Three fingers of a child's lifelike prosthetic hand end in the same tip, 300 a year, which presses on things with 4 N at a point 11 mm ahead of its joint. The joint is a 2 mm pin in a fork 6.8 mm wide; a 1.21 mm thick link, which alone sets the tip's angle through 75° of bend, ends on a 1.5 mm pin 4 mm from the joint, 50° below forward, and pulls with a lever of 2.4 mm when the finger is straight. The tip ends 17 mm from the joint, continues a finger 13 mm wide and 11.6 mm high there, has to look natural, carries a separate nail 7.5 mm long and 8.1 mm wide, and meets sweat and dust.

The visible shape is free-form and the inside needs a narrow slit, so powder printing in PA12 suits both; the tongue's bore is reamed and the link pin's hole drilled.

The tongue is 6.4 mm wide, 0.2 mm clear of the fork on each side, with a 4.3 mm radius and a 2.1 mm bore. It has no notch for a back-stop, because the link holds its angle. The link swings in a 1.6 mm slit. Its force is 4 N × 11 / 2.4 = 18 N, on 4.4 mm of pin seat 1.5 mm wide: under 3 MPa. That pin's hole goes straight through, since the fork's cheeks keep the pin in.

The pad closes in a dome about 7 mm long, and the back falls away under the nail. The nail's bed is a flat that slopes 12°, in a recess 0.2 mm larger all round than the nail. A crease 0.3 mm deep behind it makes the cuticle.

CAD program (build123d, mm):

```python
"""Fingertip."""

from collections import namedtuple
from math import cos, radians, sin, tan
from build123d import *

def frame(x, y, z, yaw=0, pitch=0, roll=0):
    """A place whose X axis is turned toward +Y by yaw and downward by pitch, and which is then rolled about it."""
    return Pos(x, y, z) * Rot(0, 0, yaw) * Rot(0, pitch, 0) * Rot(roll, 0, 0)


GAP = 0.4  # between printed faces that move
FIT = 0.2  # between printed faces that are pushed together
LEDGE = (165, 190)
DEEP_LIP = (90, 138)
STOP_HUB = 3.3
Joint = namedtuple("Joint", "r w tongue wide pin travel stop anchor crank")
Anchor, Crank = namedtuple("Anchor", "r pin"), namedtuple("Crank", "r angle pin")
Digit = namedtuple("Digit", "root lengths joints bend")
FULL_JOINTS = (Joint(8.5, 8.2, 8, 6.4, (3, 12), 90, LEDGE, Anchor(4, (2, 12)), None),
               Joint(7, 7.5, 5.5, 7.2, (2.5, 13), 90, DEEP_LIP, Anchor(3.3, (1.5, 12)), Crank(4, -60, (2, 7))),
               Joint(5.8, 6.5, 4.3, 6.4, (2, 10), 75, None, None, Crank(4, -50, (1.5, 6))))
SMALL_JOINTS = (Joint(7.8, 7.5, 7.3, 6.4, (3, 12), 90, LEDGE, Anchor(3.7, (2, 11)), None),
                Joint(6.4, 6.8, 4.9, 7.2, (2.5, 12), 90, DEEP_LIP, Anchor(3.3, (1.5, 10)), Crank(3.7, -63, (2, 7))),
                Joint(5.4, 6, 3.9, 6.4, (2, 10), 79, None, None, Crank(3.7, -60, (1.5, 6))))
THUMB_JOINTS = (Joint(9, 9.6, 8.2, 6.4, (3, 16), 83, LEDGE, Anchor(4.3, (2, 12)), None),
                Joint(8, 8.8, 6.5, 8.2, (2.5, 13), 90, DEEP_LIP, None, Crank(4, -55, (2, 8))))
THUMB_OPEN = 18  # the thumb opens so far behind the line of its root
DIGITS = {
    "Index": Digit(frame(235, 19, -10, -8, 24, 0), (23, 22, 17), FULL_JOINTS, 0),
    "Middle": Digit(frame(235, -1, -10, -11, 24, 4), (25, 23, 17), FULL_JOINTS, 0),
    "Ring": Digit(frame(229, -20, -14, -14, 26, 9), (23, 22, 17), FULL_JOINTS, 51),
    "Little": Digit(frame(218, -36, -20, -17, 28, 14), (19, 17, 16), SMALL_JOINTS, 59),
    "Thumb": Digit(frame(198, 30.5, -28, 6, 58, -114) * Rot(0, -THUMB_OPEN, 0), (25, 23), THUMB_JOINTS, 24),
}
FULLNESS = 2.2  # of a finger's section; 2 is an ellipse
LEAD_IN = 0.4  # on a tongue's flanks, which are its joint's thrust faces
SHOULDER, VEE = 3, 1.8  # behind the pin the fork's lip meets the tongue's shoulder, in a seam that points toward the fingertip
CROWN = 0.3  # a cheek's radius falls by this share toward the side
FACET_LOW, FACET_LEAN = 0.4, 35  # the facets on the palm's side of each joint begin at this share of its half thickness
CREASE_D, CREASE_DEEP = 1, 0.3  # the skin's folds over the joints, and the cuticles
PIN_PLAY, PIN_SKIN, PUNCH_D = 0.1, 1.2, 1  # a joint pin's play in the tongue; the skin over its far end, and the hole for a punch there
LINK_RIM = 0.9
LINK_SLIT, LINK_ROOM, ANCHOR_AT = 1.6, LINK_RIM + 0.3, 30  # the links lie in the digit's middle plane, so that their pins bear evenly
TENDON_D = 0.6
ROLLER_PIN = (2, 6)
ROLLER_BACK, ROLLER_SUNK = 1.6, 3  # from the corner of a square round the knuckle
QUADRANT, QUADRANT_Y, QUADRANT_W, TENDON_PIN = 0.8, -2.2, 1.2, (1.5, 10)  # the tendon's groove in the second tongue, at this share of its half thickness
NAIL_L = 1.15
NAIL_END = 0.93
LITTLE_PIT, LITTLE_PIT_D = (3.5, 95), 1.6  # the pit on the back of the little fingertip: x, and angle from Y toward Z; its diameter


def polar(r, angle):
    return r * cos(radians(angle)), r * sin(radians(angle))


def brick(xs, ys, zs):
    (x0, x1), (y0, y1), (z0, z1) = sorted(xs), sorted(ys), sorted(zs)
    return Solid.make_box(x1 - x0, y1 - y0, z1 - z0, Plane((x0, y0, z0)))


def rod(start, end, d):
    start, end = Vector(start), Vector(end)
    return Solid.make_cylinder(d / 2, (end - start).length, Plane(start, z_dir=end - start))


def drilled(start, end, d):
    """A blind hole with its 118 degree point."""
    point = Solid.make_cone(d / 2, 0, 0.3 * d, Plane(Vector(end), z_dir=Vector(end) - Vector(start)))
    return rod(start, end, d) + point


def duct(path, d):
    return Solid.sweep(Face(Wire.make_circle(d / 2, Plane(path @ 0, z_dir=path % 0))), Wire(path.edges()))


def oval(angle, fullness):
    u, v = polar(1, angle)
    return polar((abs(u) ** fullness + abs(v) ** fullness) ** (-1 / fullness), angle)


def section(points):
    """A closed, smooth outline through a ring of points, as two splines that meet tangentially."""
    cut = len(points) // 4
    first, second = (points[1] - points[-1]) / 2, (points[cut + 1] - points[cut - 1]) / 2
    runs = ((points[:cut + 1], [first * 0.98, second * 0.98]), (points[cut:] + points[:1], [second, first]))
    return Wire([Edge.make_spline(run, ways, parameters=list(range(len(run))), scale=False) for run, ways in runs])


def lofted(rings, count):
    """A smooth solid through rings of points. It is lofted through evenly spaced sections that never overshoot the rings."""
    steps = [sum((q - p).length for p, q in zip(a, b)) / len(a) for a, b in zip(rings, rings[1:])]
    rates = [[(q - p) / h for p, q in zip(a, b)] for a, b, h in zip(rings, rings[1:], steps)]
    mean = lambda p, q: Vector(*(2 * a * b / (a + b) if a * b > 0 else 0 for a, b in zip(p, q)))
    slopes = [rates[0], *([mean(p, q) for p, q in zip(a, b)] for a, b in zip(rates, rates[1:])), rates[-1]]
    sections = []
    for i in range(count):
        s, k = i * sum(steps) / (count - 1), 0
        while k < len(steps) - 1 and s > steps[k]:
            s, k = s - steps[k], k + 1
        t, h = s / steps[k], steps[k]
        points = [a * ((1 + 2 * t) * (1 - t) ** 2) + p * (t * (1 - t) ** 2 * h) + b * (t * t * (3 - 2 * t)) + q * (t * t * (t - 1) * h)
                  for a, b, p, q in zip(rings[k], rings[k + 1], slopes[k], slopes[k + 1])]
        sections.append(section(points))
    return Solid.make_loft(sections)


def digit_point(row, angle, grow=0):
    """On the skin of a row of x, half width, z below and z above."""
    (x, w, z0, z1), (u, v) = row, oval(angle, FULLNESS)
    return Vector(x, (w + grow) * u, (z0 + z1) / 2 + ((z1 - z0) / 2 + grow) * v)


def digit_body(rows, count=9, grow=0):
    return lofted([[digit_point(row, 180 - 22.5 * k, grow) for k in range(16)] for row in rows], count)


def tip_body(joint, length, grow=0):
    """A fingertip: the back falls away under the nail, and the pad closes in a dome."""
    r, w, dome = joint.r, joint.w, 1.2 * joint.r
    rows = [(-r - 1, 1.02 * w, -1.03 * r, 1.03 * r), (0, w, -r, r), (length - dome, 0.86 * w, -0.9 * r, 0.72 * r)]
    for angle in (20, 40, 55, 70, 83):
        share, ahead = polar(1, angle)
        rows.append((length - dome * (1 - ahead), 0.83 * w * share, -0.86 * r * share, 0.66 * r * share))
    return digit_body(rows, 22, grow)


def on_skin(body, start, heading):
    """Where a line from inside a sculpted body meets its skin."""
    return max((point for point, _ in body.find_intersection_points(Axis(start, heading))), key=lambda point: point.dot(Vector(heading)))


def crease(body, x, bow):
    """A fold across a digit's back. Its ends sweep forward by bow, and run out of the skin."""
    points = []
    for share in (-1, -0.67, -0.33, 0, 0.33, 0.67, 1):
        out = Vector(0, *polar(1, 90 + 70 * share))
        points.append(on_skin(body, (x + bow * share ** 2, 0, 0), out) + out * (CREASE_D / 2 - CREASE_DEEP * (1 - 1.5 * share ** 4)))
    return duct(Edge.make_spline(points), CREASE_D)


def crowned(joint, outline):
    """A body across the joint whose side outline follows the cheeks' radius, which falls toward both sides."""
    radius = lambda share: joint.r * (1 - CROWN * share ** 2) + 0.2
    return Solid.make_loft([Plane.XZ.offset(share * joint.w) * outline(radius(share)) for share in (-1.25, 0, 1.25)])


def arc_outline(r, start, end, corners):
    """An arc about the pin from one angle to another, closed through the corners."""
    arc = [polar(r, angle) for angle in (start, (start + end) / 2, end)]
    path = [arc[2], *corners, arc[0]]
    return Wire([Edge.make_three_point_arc(*arc), *(Edge.make_line(a, b) for a, b in zip(path, path[1:]))])


def across(outline, width, y=0):
    return Solid.extrude(Plane.XZ.offset(width / 2 - y) * Face(outline), (0, width, 0))


def before_seam(joint):
    """All that lies above the pin and in front of the seam between lip and shoulder."""
    half = (joint.wide + GAP) / 2
    plan = [(-SHOULDER, -half), (VEE - SHOULDER, 0), (-SHOULDER, half), (1, half), (1, -half)]
    return Solid.extrude(Face(Wire.make_polygon(plan)), (0, 0, 3 * joint.r))


def seam_line(joint):
    """A strip along that seam; the shoulder's edge is let down under it."""
    half = (joint.wide + GAP) / 2
    return brick((-SHOULDER - 1, 0), (-half, half), (1, 2 * joint.r)) - Pos(GAP, 0, 0) * before_seam(joint)


def stop_wedge(joint, gap=0, sweep=0):
    """A fork's back-stop. Swept through the joint's travel, it is the notch in the tongue."""
    start, end = joint.stop[0], joint.stop[1] + sweep
    return across(arc_outline(STOP_HUB + gap, start, end, [polar(2 * joint.r, angle) for angle in (end, (start + end) / 2, start)]), 2 * joint.w)


def beside_tongue(joint):
    """Room for the two cheeks through the whole travel, and the facets below them."""
    far, end, low = 3 * joint.r, joint.travel - 86, FACET_LOW * joint.r

    def outline(r):
        x, z = polar(r + GAP, end)
        knee = x + (low + z) * tan(radians(end))
        return arc_outline(r + GAP, 59, end, [(knee, -low), (knee + (far - low) * tan(radians(FACET_LEAN)), -far), (-far, -far), (-far, far), (polar(r + GAP, 59)[0], far)])
    return (crowned(joint, outline) - brick((-2 * far, far), (-joint.wide / 2, joint.wide / 2), (-2 * far, 2 * far))).solids()


def behind_tongue(joint):
    """All that lies behind the round tongue, whose edges are chamfered, and behind its shoulder. Where a ledge is the stop, the shoulder stays clear of the lip."""
    far, half = 2 * joint.r, joint.wide / 2 + 0.05

    def outline(r):
        x, z = polar(r, 245)
        return arc_outline(r, 90, 245, [(far, z - (far - x) * tan(radians(25))), (-far, -far), (-far, far), (0, far)])
    steps = ((-half, LEAD_IN), (LEAD_IN - half, 0), (half - LEAD_IN, 0), (half, LEAD_IN))
    behind = Solid.make_loft([Plane.XZ.offset(y) * outline(joint.tongue - less) for y, less in steps], ruled=True)
    return behind - Pos(GAP if joint.stop == LEDGE else 0, 0, 0) * before_seam(joint)


Pin = namedtuple("Pin", "x z d length seat half")


def joint_pin(joint, x=0):
    return Pin(x, 0, *joint.pin, min(joint.pin[1] / 2, joint.w - PIN_SKIN), joint.w)


def anchor_pin(joint, x=0):
    """It spans a fork, through a curved slot in the tongue, and holds the near end of a link."""
    (dx, z), (d, length) = polar(joint.anchor.r, ANCHOR_AT), joint.anchor.pin
    return Pin(x + dx, z, d, length, min(length / 2, joint.w - 1.5 * PIN_SKIN), joint.w)


def crank_pin(joint):
    """The fork's cheeks shut it in."""
    r, angle, (d, length) = joint.crank
    return Pin(*polar(r, angle), d, length, length / 2, joint.wide / 2)


def roller_pin(joint):
    """It is pressed flush with the tongue, which keeps its knurl out of the roller's pocket."""
    d, length = ROLLER_PIN
    return Pin(joint.r - ROLLER_BACK, ROLLER_SUNK - joint.r, d, length, length - joint.wide / 2, joint.wide / 2)


def tendon_pin(joint):
    """It is pressed last, through the tendon's spliced eye. It is clear of the cheeks, so that a punch frees the tendon."""
    return Pin(*polar(joint.r + 1.6, 18), *TENDON_PIN, 4.6, joint.w)


def pin_holes(pin):
    """A blind seat, with a small hole through which the pin can be punched out."""
    return [drilled((pin.x, -pin.half - 1, pin.z), (pin.x, pin.seat, pin.z), pin.d), rod((pin.x, pin.seat, pin.z), (pin.x, pin.half + 1, pin.z), PUNCH_D)]


def crank_slit(joint):
    """Room for the far end of a link as it swings about its crank pin."""
    far, (x, z, d) = 2 * joint.r, crank_pin(joint)[:3]
    room = d / 2 + LINK_ROOM
    return Pos(x, 0, z) * across(arc_outline(room, 0, 70, [(-x, 0.5 - z), (-far - x, 0.6 * far - z), (-far - x, -far), (room, -far)]), LINK_SLIT)


def quadrant_r(joint):
    """To the middle of the tendon, which passes outside the crank pin's seat."""
    return max(QUADRANT * joint.r, joint.crank.r + crank_pin(joint).d / 2 + LINK_RIM)


def quadrant_slit(joint):
    """The groove in which a tendon runs round the second tongue and up to its pin."""
    r, far, (x, z) = quadrant_r(joint), 2 * joint.r, tendon_pin(joint)[:2]
    corners = [(x - 1.6, z + 0.4), (x - 0.8, z + 1.6), (x + 0.8, z + 1.6), (x + 1.6, z + 0.4), (r + 1.5, -far), (-r, -far)]
    return across(arc_outline(r - TENDON_D / 2, 225, 345, corners), QUADRANT_W, QUADRANT_Y)


def segment_pins(name, k):
    """The pins that are pressed into a digit's segment, by their job. Segment -1 is its knuckle block, or the thumb's root."""
    digit, pins = DIGITS[name], {}
    if k >= 0:
        pins = {"crank": crank_pin(digit.joints[k])} if k else {"roller": roller_pin(digit.joints[k])}
    if k == 1:
        pins["tendon"] = tendon_pin(digit.joints[k])
    for fork in digit.joints[k + 1:k + 2]:
        x = digit.lengths[k] if k >= 0 else 0
        pins["joint"] = joint_pin(fork, x)
        if fork.anchor:
            pins["anchor"] = anchor_pin(fork, x)
    return pins


def tongued(name, k, body, creases):
    """What every segment has: creases, a tongue, the ends of link and tendon that reach it, and its pins' holes."""
    joint = DIGITS[name].joints[k]
    with BuildPart(mode=Mode.PRIVATE) as part:
        add(body)
        add([crease(body, x, bow) for x, bow in creases], mode=Mode.SUBTRACT)
        add(behind_tongue(joint), mode=Mode.SUBTRACT)
        add(beside_tongue(joint), mode=Mode.SUBTRACT)
        if joint.stop != LEDGE:
            add(seam_line(joint) - Pos(0, 0, -CREASE_DEEP) * body, mode=Mode.SUBTRACT)
        if joint.stop:
            add(stop_wedge(joint, sweep=joint.travel + 4) - Pos(0, 0, STOP_HUB - 1) * before_seam(joint), mode=Mode.SUBTRACT)
        with Locations(Plane.XZ):
            Hole((joint.pin[0] + PIN_PLAY) / 2)
        if k:
            add(crank_slit(joint), mode=Mode.SUBTRACT)
        if k == 1:
            add(quadrant_slit(joint), mode=Mode.SUBTRACT)
        for job, pin in segment_pins(name, k).items():
            for hole in [rod((pin.x, -pin.half - FIT, pin.z), (pin.x, pin.half + FIT, pin.z), pin.d)] if job in ("crank", "roller") else pin_holes(pin):
                add(hole, mode=Mode.SUBTRACT)
    return part.part


def nail_bed(joint, length):
    """The sloping flat on which a nail is bonded, from its middle."""
    return Plane(frame(NAIL_END * length - NAIL_L * joint.w / 2, 0, 0.25 * joint.r, pitch=12))


def nail_prism(joint, length, grow=0):
    with BuildPart(mode=Mode.PRIVATE) as prism:
        with BuildSketch(nail_bed(joint, length)):
            RectangleRounded(NAIL_L * joint.w + 2 * grow, 1.24 * joint.w + 2 * grow, 0.52 * joint.w + grow)
        extrude(amount=joint.r)
    return prism.part


name = "Index"

digit = DIGITS[name]
joint, length = digit.joints[-1], digit.lengths[-1]
cuticle = NAIL_END * length - NAIL_L * joint.w - 1.2
blank, recess = tongued(name, len(digit.joints) - 1, tip_body(joint, length), [(cuticle, 2)]), nail_prism(joint, length, FIT)
with BuildPart() as part:
    add(blank)
    add(recess, mode=Mode.SUBTRACT)
    if name == "Little":
        x, angle = LITTLE_PIT
        add(drilled((x, *polar(joint.r + 1, angle)), (x, *polar(joint.r - 1.2, angle)), LITTLE_PIT_D), mode=Mode.SUBTRACT)

result = part.part
```
